Twenty base plates a year carry a 25.5 kg disinfection robot indoors, near spilt peroxide, with weight wanted low; positions are (x,y) from the mast axis, on the underside. Above stand frame posts M5 (±73,−152), (0,154); deck spacers M4 (±126.5,−13), (±72,163.5); battery straps M4 (±67.3,−33/55); splash walls M3 (±121,62), (±107,163), their inner faces at x±128 behind y48; skirt lugs M4 (±104.3,−118), (±88,164), screwed from below, inside a 271×339 skirt, front corners cut 50×87; boards M3, 56×68 about (±94,41), 58×29 about (−66,124), 0×18 about (−62/−84,−123), Arduino Mega about (±91,−52); and a computer M2.5, 86×58 about (0,−130). Below or through it come a castor M6, 48×28 about (0,−143); drives M4 (±94/110,100/148), with wheels 85×22 at (±141,124,−27.5); hatch M4 (±61,−47/69); drain bracket M4 (55.5,150.5/163.5); battery 104×140 at (0,11); pipe Ø28 (0,102); tube Ø8 (28,157), in a grommet for a 12 mm hole; motor leads (±23,124), in bushings for 18 mm holes; antennas M8 (±59,−74); toggle M12 (−35,159); floor sensors 8×14 (±56.5,−154), (±126,−50), M3 12 behind.

Nearly everything bolts to this plate, and weight is welcome here, so I use flat steel with no bends. At 4 mm it weighs about 2 kg, and an M4 thread gets its own diameter of depth, so drives, straps, hatch and drain bracket screw straight into it. The castor's M6 screws would find only four turns; they get 8.7 mm holes for clinch nuts. Posts, spacers, splash walls and lugs have threads of their own, so their holes are plain.

Laser cutting gives the outline and large openings, and the small holes are drilled and tapped in a jig. The edge stays 0.5 mm inside the skirt. The battery's opening is 108 by 144 mm, 2 mm clear all round. At each wheel the plate stops at x = 117, and beside the splash walls at 127.5. The toggle's hole has a key to stop it turning. Zinc plating keeps damp from rusting the steel, but peroxide attacks zinc, so spills on the plate must be wiped off soon with a damp cloth.

CAD program (CadQuery, mm):

```python
"""Chassis."""

import math
import cadquery as cq

SIDES = (1, -1)  # the robot's left (+x) and right; its front is -y, and the mast stands on the z axis
CLEAR = {2: 2.4, 2.5: 2.9, 3: 3.4, 4: 4.5, 5: 5.5, 6: 6.6, 8: 8.4}  # clearance holes
HALF_W, FRONT, REAR = 137, -168, 174
NOSE_HALF, CHAMFER_ANGLE = 87, 30
SHOULDER_Y = FRONT + (HALF_W - NOSE_HALF) / math.tan(math.radians(CHAMFER_ANGLE))
NOSE_R, SHOULDER_R = 22, 80
SKIN_T = 1.5
AXLE_Y = 124
GEAR_L = 43
CAN_L = 50
ENCODER_L = 14
MOTOR_X = 123  # the gearbox's face
MOTOR_PLUG_X = MOTOR_X - GEAR_L - CAN_L - ENCODER_L / 2
CHASSIS_T, CHASSIS_INSET = 4, 2
BRACKET_OVERHANG = 6
BRACKET_SCREWS = [(back, y) for back in (13, 29) for y in (-24, 24)]  # behind the gearbox's face, and beside the axle
WELL_X, WELL_Y = MOTOR_X - BRACKET_OVERHANG, AXLE_Y - 38
MOTOR_GROMMET_HOLE = 18
CASTOR_Y = -143
CASTOR_PITCH = (48, 28)
CASTOR_BOLTS = [(x * CASTOR_PITCH[0] / 2, CASTOR_Y + y * CASTOR_PITCH[1] / 2) for x in SIDES for y in SIDES]
CLINCH_HOLE = {3: 4.2, 4: 5.4, 6: 8.7}
DECK_NOTCH_Y = 55
SKIRT_TAB_HOLE = 10.5
SIDE_TAB_Y = -13
REAR_TAB_X = 72
SPACERS = [(s * (HALF_W - SKIRT_TAB_HOLE), SIDE_TAB_Y) for s in SIDES] + [(s * REAR_TAB_X, REAR - SKIRT_TAB_HOLE) for s in SIDES]
LUG_NUT_AT = 8.5
LUG_ALONG = 52
REAR_LUG_X = 88
LUGS = [
    cq.Location((s * NOSE_HALF, FRONT, 0), (0, 0, 1), 90 + s * (90 - CHAMFER_ANGLE)) * cq.Location((SKIN_T, -s * LUG_ALONG, 0))
    for s in SIDES
]  # their x points inward
LUGS += [cq.Location((s * REAR_LUG_X, REAR - SKIN_T, 0), (0, 0, 1), -90) for s in SIDES]
LUG_SCREWS = [(lug * cq.Location((LUG_NUT_AT, 0, 0))).toTuple()[0][:2] for lug in LUGS]
SPLASH_T = 2
SPLASH_LOW_X = 129
SPLASH_PLAY = 0.5
SPLASH_FRONT = DECK_NOTCH_Y - 7
SPLASH_SCREWS = [(121, 62), (107, 163)]
CLIFFS = [(s * x, y) for x, y in ((56.5, -154), (126, -50)) for s in SIDES]
CLIFF_HEAD = (8, 14)
CLIFF_PLAY = 0.4
CLIFF_SCREW_AT = 12
BATTERY_W = 104
BATTERY_L = 140
BATTERY_Y = 11
BATTERY_PLAY = 0.8
STRAP_T = 3
STRAP_HALF = BATTERY_W / 2 + BATTERY_PLAY + STRAP_T
STRAP_APART, STRAP_SCREW_X = 88, STRAP_HALF + 11.5
STRAP_YS = (BATTERY_Y + STRAP_APART / 2, BATTERY_Y - STRAP_APART / 2)
WAY_W, WAY_L = BATTERY_W + 4, BATTERY_L + 4
HATCH_SCREWS = [(x * 61, BATTERY_Y + y * 58) for x in SIDES for y in SIDES]
BOARD_W = 64
BOARD_L = 76
BOARD_HOLES = [(x * (BOARD_W / 2 - 4), y * (BOARD_L / 2 - 4)) for x in SIDES for y in SIDES]
DRIVE_BOARD_AT, POWER_BOARD_AT = (94, 41), (-94, 41)
JETSON_AT = (0, -123)
JETSON_HOLES = [(x * 43, y) for x in SIDES for y in (-36, 22)]  # Jetson Nano: four holes for M2.5 on 86 x 58
JETSON_STANDOFFS = [(JETSON_AT[0] + x, JETSON_AT[1] + y) for x, y in JETSON_HOLES]
ANTENNAS = [(s * 59, -74) for s in SIDES]
MEGA_ATS = ((-91, -52), (91, -52))
MEGA_HOLES = [(24.1, -36.8), (-24.1, -35.5), (24.1, 45.7), (-24.1, 39.4)]  # Arduino Mega 2560
IMU_AT = (-62, -123)
SHIFTER_AT = (-84, -123)
MODULE_HOLES = [(0, -9), (0, 9)]
STEP_UP_AT = (-66, AXLE_Y)
STEP_UP_HOLES = [(x * 29, y * 14.5) for x in SIDES for y in SIDES]
STANDOFFS = [
    (x + u, y + v)
    for (x, y), holes in ((DRIVE_BOARD_AT, BOARD_HOLES), (POWER_BOARD_AT, BOARD_HOLES), (STEP_UP_AT, STEP_UP_HOLES), (MEGA_ATS[0], MEGA_HOLES), (MEGA_ATS[1], MEGA_HOLES), (IMU_AT, MODULE_HOLES), (SHIFTER_AT, MODULE_HOLES))
    for u, v in holes
]
CHASSIS_M4 = (
    [(s * (MOTOR_X - back), AXLE_Y + y) for s in SIDES for back, y in BRACKET_SCREWS]
    + [(s * STRAP_SCREW_X, y) for y in STRAP_YS for s in SIDES]
    + HATCH_SCREWS
)
TOGGLE_AT = (-35, 159)
TOGGLE_D = 12
TOGGLE_KEYWAY = (1.9, 0.9)
POST_X, FRONT_POST_Y, REAR_POST_Y = 73, -152, 154
POSTS = [(POST_X, FRONT_POST_Y), (-POST_X, FRONT_POST_Y), (0, REAR_POST_Y)]
TANK_Y = 21
DRAIN_AT = (28, 76)
OVERFLOW_AT = (0, 81)
DOWNPIPE_AT = (OVERFLOW_AT[0], TANK_Y + OVERFLOW_AT[1])
DOWNPIPE_HOLE = 29
TUBE_HOLE = 12
COUPLING_AT = (DRAIN_AT[0], 157)
HANGER_SCREWS = [(27.5, s * 6.5) for s in SIDES]
CHASSIS_M4 += [(COUPLING_AT[0] + x, COUPLING_AT[1] + y) for x, y in HANGER_SCREWS]
CHASSIS_M3 = STANDOFFS + [(x, y + CLIFF_SCREW_AT) for x, y in CLIFFS]


def rounded(width, length, radius):
    """A rectangle with rounded corners."""
    return cq.Sketch().rect(width, length).vertices().fillet(radius)


# the outline of the body, set in all round; the wheel wells take its rear corners
chassis = (
    cq.Workplane("XY")
    .polyline([(HALF_W, REAR), (-HALF_W, REAR), (-HALF_W, SHOULDER_Y), (-NOSE_HALF, FRONT), (NOSE_HALF, FRONT), (HALF_W, SHOULDER_Y)])
    .close()
    .offset2D(-CHASSIS_INSET, "intersection")
    .extrude(CHASSIS_T)
)
chassis = chassis.edges("|Z").edges(">>Y[1]").fillet(SHOULDER_R - CHASSIS_INSET)
chassis = chassis.edges("|Z").edges("<Y").fillet(NOSE_R - CHASSIS_INSET)

# wheel wells, and the foot of each splash wall's shaft
splash_x = SPLASH_LOW_X - SPLASH_T / 2 - SPLASH_PLAY
chassis = (
    chassis.faces(">Z")
    .workplane(origin=(0, 0, 0))
    .pushPoints([(s * (WELL_X + 50), WELL_Y + 75) for s in SIDES])
    .placeSketch(rounded(100, 150, 4))
    .cutBlind(-CHASSIS_T)
    .pushPoints([(s * (splash_x + 50), SPLASH_FRONT - 2 + 75) for s in SIDES])
    .placeSketch(rounded(100, 150, 2))
    .cutBlind(-CHASSIS_T)
)
corners = [(WELL_X, REAR - CHASSIS_INSET), (splash_x, WELL_Y), (HALF_W - CHASSIS_INSET, SPLASH_FRONT - 2)]
chassis = (
    chassis.edges("|Z")
    .filter(lambda e: any(math.dist((abs(e.Center().x), e.Center().y), corner) < 0.01 for corner in corners))
    .fillet(3)
)

toggle = (
    cq.Sketch()
    .circle(TOGGLE_D / 2 + 0.15)
    .push([(TOGGLE_D / 2 - TOGGLE_KEYWAY[1] + 0.15 + 1, 0)])  # a key keeps the switch from turning
    .rect(2, TOGGLE_KEYWAY[0] - 0.3, mode="s")
)
chassis = (
    chassis.faces(">Z")
    .workplane(origin=(0, 0, 0))
    .pushPoints([(0, BATTERY_Y)])
    .placeSketch(rounded(WAY_W, WAY_L, 3))
    .cutBlind(-CHASSIS_T)
    .pushPoints(CLIFFS)
    .placeSketch(rounded(*[size + CLIFF_PLAY for size in CLIFF_HEAD], 2))
    .cutBlind(-CHASSIS_T)
    .pushPoints([TOGGLE_AT])
    .placeSketch(toggle)
    .cutBlind(-CHASSIS_T)
)

result = (
    chassis.faces(">Z")
    .workplane(origin=(0, 0, 0))
    .pushPoints(JETSON_STANDOFFS)
    .hole(2.5)
    .pushPoints(CHASSIS_M3)
    .hole(3)
    .pushPoints(CHASSIS_M4)
    .hole(4)
    .pushPoints([(s * x, y) for s in SIDES for x, y in SPLASH_SCREWS])
    .hole(CLEAR[3])
    .pushPoints(SPACERS + LUG_SCREWS)
    .hole(CLEAR[4])
    .pushPoints(POSTS)
    .hole(CLEAR[5])
    .pushPoints(CASTOR_BOLTS)
    .hole(CLINCH_HOLE[6])
    .pushPoints([(s * MOTOR_PLUG_X, AXLE_Y) for s in SIDES])
    .hole(MOTOR_GROMMET_HOLE)
    .pushPoints(ANTENNAS)
    .hole(CLEAR[8])
    .pushPoints([DOWNPIPE_AT])
    .hole(DOWNPIPE_HOLE)
    .pushPoints([COUPLING_AT])
    .hole(TUBE_HOLE)
)
```
